Design the moving cage of a screw terminal for the mains supply of a car charger. A screw stands on a fixed copper tail and draws the cage up, which presses the supply wire against the tail's underside. The tail carries the 32 A.

Datum: the plastic floor below the cage, on the screw's axis, z upward.

- Tail: 7.6 mm wide and 1.2 mm thick, underside at z 8.5, running right through the cage.
- Wire: cores up to 16 mm², 4.5 mm across if solid and a little more if stranded, entering under the tail.
- Screw: M5 × 16, its end on the tail, its head's underside at z 25.7.
- Guides: ribs 12.3 mm apart across the wire; stops 12.6 mm apart along it.

With the terminal open the cage rests on the floor. It must be able to rise 6 mm. The wiring space is damp at times, at −30 to +50 °C. Yearly need: 200,000.

The cage is a closed frame that pulls the wire up against the tail, so it needs a sound thread and a stiff floor more than conductivity. Brass taps and broaches cleanly and doesn't rust.

I start from 16 × 12 mm bar with 1 mm corner radii and saw off 12 mm lengths. Only the window and the thread remain to be cut, and the cage is then plated. At 12 mm wide it slides between the ribs with 0.3 mm of play, and they stop it turning with the screw.

The window is 8 mm wide, for the 7.6 mm tail, and 7.5 mm high. Over a 2.5 mm floor, that leaves 8.5 − 2.5 = 6 mm under the tail when open, enough for a 16 mm² core. The window's top clears the tail by 0.3 mm.

The bar above the window is 6 mm thick, which gives the M5 thread 1.2 diameters of length. The side walls are 2 mm. Raised by 6 mm, the cage's top reaches z 22, still 3.7 mm below the screw's head.

CAD program (FreeCAD, mm):

```python
"""Terminal cage. A rising clamp: the screw stands on the contact's tail and lifts the cage, whose floor presses the whole wire under the tail.

The origin is on the screw's axis at the cage's mid-height, 8 mm above the plastic floor when the terminal is open; z is upward.
"""

import FreeCAD as App
import Part
from FreeCAD import Vector

CAGE_W = 12
CAGE_H = 16
CAGE_L = 12
CAGE_FLOOR = 2.5
CAGE_R = 1
CAGE_THREAD = 5
WINDOW_W = 8
WINDOW_H = 7.5
WINDOW_Z = CAGE_FLOOR + (WINDOW_H - CAGE_H) / 2

cage = Part.makeBox(CAGE_W, CAGE_L, CAGE_H, Vector(-CAGE_W / 2, -CAGE_L / 2, -CAGE_H / 2))
cage = cage.makeFillet(CAGE_R, [e for e in cage.Edges if e.BoundBox.YLength > CAGE_L / 2])

window = Part.makeBox(
    WINDOW_W, CAGE_L, WINDOW_H, Vector(-WINDOW_W / 2, -CAGE_L / 2, WINDOW_Z - WINDOW_H / 2)
)
thread = Part.makeCylinder(CAGE_THREAD / 2, CAGE_H)
cage = cage.cut(window).cut(thread)

result = cage
Part.show(result)
```
